Each satellite antenna of a spraying drone stands on a mast just outside the body. This part carries the mast's foot. Measure x outward from the aircraft's centre and y along the aircraft.

- Fixed under the 3 mm frame plate, whose edge is at x = 132. The plate has 3.4 mm holes at (110, ±8) and (122, ±21).
- The mast's foot is 30 mm across and stands on this part's upper face at (172, 0), with four 3.4 mm holes at ±8 mm both ways.
- Leg fittings leave room for |y| up to 37 mm.
- Antenna, seat and the moving end of the lead: 43 g, 144 mm above this part. The mast alone yields 0.052 mm per newton there.
- The rotors shake the frame once a turn, at up to 69 Hz; the antenna's first resonance must lie higher. Each rotor's two blades also beat twice a turn: at 97 Hz in hover with a full tank, and at about 75 Hz with an empty one.
- 4,000 a year, outdoors.

Stiffness governs here, not strength. The plate overhangs 40 mm from the frame's edge to the mast, and its slope there is multiplied by the antenna's height.

In 6061 sheet, 56 mm wide and 4 mm thick, I = 299 mm⁴. The antenna then moves 144² × 40 / (69,000 × 299) = 0.040 mm per newton. With the mast's 0.052 that makes 0.092 mm/N, and 43 g on it resonates at about 80 Hz. At 3 mm thickness the same sum gives about 63 Hz, inside the rotors' range. The frame's own give is left out, so this needs a shake test. 80 Hz is clear of the rotors' turning but not of their blades' beat, which falls through it as the tank empties. The test must therefore cover 75 to 97 Hz too; if the antenna swings too far there, its mast must be damped or stiffened before this part is made.

The part is flat: a 90 × 56 mm rectangle with 4 mm corners and eight 3.4 mm holes. Laser cutting makes it in one step with no tool. Four screws hold it to the frame, the outer pair 42 mm apart near the edge. Tumbling takes off the burr, and black anodising protects it.

The part in CadQuery (millimetres):

```python
"""Antenna plate."""

import cadquery as cq

CLEAR = {3: 3.4, 4: 4.5, 5: 5.5}
BRACKET_SCREW = (110, 8)
GPS_X = 172
GPS_PLATE, GPS_PLATE_SCREW = (102, 192, 56, 4), (122, 21)  # from x, to x, width, thickness; the outer pair of its screws
GPS_FOOT_SCREW = 8
SIDES = (1, -1)


def both_ways(x, y):
    return [(a * x, b * y) for a in SIDES for b in SIDES]


x0, x1, width, t = GPS_PLATE
screws = [(x, s * y) for x, y in (BRACKET_SCREW, GPS_PLATE_SCREW) for s in SIDES]
screws += [(GPS_X + x, y) for x, y in both_ways(GPS_FOOT_SCREW, GPS_FOOT_SCREW)]

plate = (
    cq.Workplane("XY")
    .center((x0 + x1) / 2, 0)
    .rect(x1 - x0, width)
    .extrude(t)
    .edges("|Z")
    .fillet(4)
)
holes = cq.Workplane("XY").pushPoints(screws).circle(CLEAR[3] / 2).extrude(t)

result = plate.cut(holes)
```
